A rubber wiper, 1.5 mm thick in its flat part, covers each end of a rail carriage. It needs a stiff backing that keeps it flat and takes the fasteners' clamping force. Heights are from the bed, widths from the rail's centreline.

- It lies on a cap face 33 mm wide, from height 4.3 to 24 mm. The rubber is bonded to it and must cover its outer edges.
- Two M2 screws, heads 4 mm across, 11.5 mm out at height 12.2 mm; about 375 N of clamp each.
- One M4 plug, head 6 mm across, on the centreline at height 20 mm.
- The rail passes through without touching: 15 mm wide up to 3.5 mm, 10 mm from 6 to 9.35 mm, 15 mm from 10.3 to 13.8 mm, and 10.6 mm at its top, 15 mm high.
- Grease and workshop air.
- 100,000 a year.

Rubber under a screw head would creep and let the screw loosen, so the heads bear on steel. DC01 sheet 0.6 mm thick is enough for 375 N under each M2 head and leaves 0.9 mm for rubber over it. At 100,000 a year a compound die pays: it pierces and blanks the plate in one stroke, keeping holes and outline in register. The plate is then phosphated.

The outline stands 0.6 mm inside the cap's edge, so rubber can wrap round it. The opening follows the rail at 1.0 mm, close enough to support the wiper and far enough never to touch.

Screw holes are 2.4 mm and the plug hole 4.5 mm, which leaves a bearing ring 0.75 mm wide under the plug's head. The narrowest web, above the plug hole, is 1.15 mm, nearly twice the sheet's thickness. Outline corners have a 0.5 mm radius.

CAD program (CadQuery, mm):

```python
"""Seal plate."""

import cadquery as cq

RAIL_W = 15
RAIL_H = 15
CROWN_W, WAIST_W = 10.6, 10
FOOT_H = 3.5
SHOULDER_Z = FOOT_H + (RAIL_W - WAIST_W) / 2  # the foot rises to the waist at 45 degrees
WAIST_TOP, RIDGE_LOW, RIDGE_HIGH = 9.35, 10.3, 13.8
ROWS_Z = 12.2
BLOCK_BOTTOM = 4.3
SCREW_Y = 11.5
SCREW_HOLE_D = 2.4
CAP_W = 33
CAP_TOP = 24
CAP_CHAMFER = 1
PORT_Z = 20
PLATE_T, PLATE_INSET, PLATE_GAP, PLATE_R = 0.6, 0.6, 1, 0.5
PLUG_HOLE_D = 4.5
SIDES = (1, -1)


def pair(y, z):
    return [(side * y, z) for side in SIDES]


def symmetric(*half):
    """The corners of an outline, from those of its +Y half, bottom to top."""
    return [*half, *[(-y, z) for y, z in reversed(half)]]


rail = (
    cq.Workplane("YZ")
    .polyline(symmetric((RAIL_W / 2, 0), (RAIL_W / 2, FOOT_H), (WAIST_W / 2, SHOULDER_Z), (WAIST_W / 2, WAIST_TOP),
                        (RAIL_W / 2, RIDGE_LOW), (RAIL_W / 2, RIDGE_HIGH), (CROWN_W / 2, RAIL_H)))
    .close()
    .offset2D(PLATE_GAP, "intersection")
    .extrude(PLATE_T)
)

plate = (
    cq.Workplane("YZ")
    .moveTo(0, (CAP_TOP + BLOCK_BOTTOM) / 2)
    .rect(CAP_W - 2 * PLATE_INSET, CAP_TOP - BLOCK_BOTTOM - 2 * PLATE_INSET)
    .extrude(PLATE_T)
    .edges("|X")
    .chamfer(CAP_CHAMFER)
    .cut(rail)
    .edges("|X")
    .fillet(PLATE_R)
    .pushPoints(pair(SCREW_Y, ROWS_Z))
    .circle(SCREW_HOLE_D / 2)
    .cutBlind(PLATE_T)
    .pushPoints([(0, PORT_Z)])
    .circle(PLUG_HOLE_D / 2)
    .cutBlind(PLATE_T)
)

result = plate
```
